Design the foot by which clips stand on the cloth of an air-driven training glove. It goes on the cloth first; the clip is pushed in later.

Datum is the cloth's surface, in the middle of the foot. The clip has two legs, 7.5 mm wide along the finger, with faces 5.45 and 6.75 mm either side of centre. Barbs on their outer faces reach 7.35 mm, with their upper edge 1.7 mm above the cloth. The legs end 0.2 mm above it. To enter, each leg must spring 0.6 mm inwards. The clip's shoulders rest 3.9 mm above the cloth.

At a bellows' end the clip takes 19 N along the finger, 14 mm above the cloth, at every stroke; elsewhere it lifts with 14 N. Seams run along the finger 11 mm either side of centre, and a needle must pass there. We use 2,280,000 a year.

The foot is a block of 16 x 12 x 3.9 mm, injection moulded in acetal. At 16 mm wide it stays 3 mm clear of the seams.

A channel 7.4 mm wide leaves a 2 mm web with six 1.5 mm holes, so it is sewn on with the needle in the open, before any clip is there. The end load tips the foot about its edge with 19 x 14 = 266 N mm. The far pair of stitches then takes about 10 N each.

Either side, a 2 mm deck has a slot of 2.1 x 7.9 mm. It leaves 0.75 mm behind the leg for the spring-in. The barbs catch under the deck with 0.2 mm to spare. Outside each slot a strip 1.2 mm wide carries up to 19 N from its barb, at about 20 MPa in bending, well below acetal's yield. The slot's corners are rounded to 0.3 mm.

The pockets under the deck are formed by the mould's core, which shuts off the slots, so no slides are needed.

The model, in FreeCAD:

```python
"""Clip base."""

import math
import FreeCAD as App
import Part
from FreeCAD import Vector

DRAFT = 1
LAND_D = 12.5
CLIP_W = 7.5
NIP = 0.8
LEG_T = 1.3
CATCH = 0.6
CLIP_BASE, BASE_R, DECK_T, SEWING_WEB = (16, 12, 3.9), 2.5, 2, (7.4, 2)  # narrow, so that the needle of the sleeve's seam passes 3 from it; deck and web bear the bellows' thrust at its two ends
LEG_PLAY, LEG_SLOT_R = (0.15, 0.2), 0.3  # behind a leg that gives way, and at each of its edges; the corners of its slot
STITCH_HOLE, STITCH_PITCH = 1.5, (4, 3.8)


def leg_rooms(reach, z0, z1):
    """On both sides of a clip base, from where a leg gives way to so far beyond it."""
    near, far = LAND_D / 2 - NIP - CATCH - LEG_PLAY[0], LAND_D / 2 - NIP + LEG_T + reach
    return [slab(far - near, CLIP_W + 2 * LEG_PLAY[1], LEG_SLOT_R, z0, z1, at=(side * (near + far) / 2, 0)) for side in (-1, 1)]


def barb_pockets():
    return leg_rooms(CATCH + 1.2, -0.1, CLIP_BASE[2] - DECK_T)


def make_clip_base():
    """It is sewn on through its web while nothing stands over it."""
    (w, length, h), (web_w, web_t) = CLIP_BASE, SEWING_WEB
    base = slab(w, length, BASE_R, 0, h)
    base = base.cut([slab(web_w, length + 2, 0.5, h + 1, web_t), *barb_pockets(), *leg_rooms(0.05, h, h - DECK_T)])
    holes = [
        Part.makeCylinder(STITCH_HOLE / 2, h, Vector(i * STITCH_PITCH[0], j * STITCH_PITCH[1], 0))
        for i in (-0.5, 0.5)
        for j in (-1, 0, 1)
    ]
    return base.cut(holes).removeSplitter()


def rounded_rectangle(w, h, r, z, at):
    """The outline of a rectangle with round corners, centred on at."""
    x, y = w / 2, h / 2
    up = Vector(0, 0, 1)
    edges = [
        Part.makeLine(Vector(-x + r, -y, 0), Vector(x - r, -y, 0)),
        Part.makeCircle(r, Vector(x - r, -y + r, 0), up, 270, 360),
        Part.makeLine(Vector(x, -y + r, 0), Vector(x, y - r, 0)),
        Part.makeCircle(r, Vector(x - r, y - r, 0), up, 0, 90),
        Part.makeLine(Vector(x - r, y, 0), Vector(-x + r, y, 0)),
        Part.makeCircle(r, Vector(-x + r, y - r, 0), up, 90, 180),
        Part.makeLine(Vector(-x, y - r, 0), Vector(-x, -y + r, 0)),
        Part.makeCircle(r, Vector(-x + r, -y + r, 0), up, 180, 270),
    ]
    wire = Part.Wire(edges)
    wire.translate(Vector(at[0], at[1], z))
    return wire


def slab(w, h, r, z0, z1, draft=DRAFT, at=(0, 0)):
    """A rounded block, w x h at z0, that narrows toward z1."""
    inset = abs(z1 - z0) * math.tan(math.radians(draft))
    wide = rounded_rectangle(w, h, r, z0, at)
    narrow = rounded_rectangle(w - 2 * inset, h - 2 * inset, r - inset, z1, at)
    return Part.makeLoft([wide, narrow], True, True)


result = make_clip_base()
Part.show(result)
```
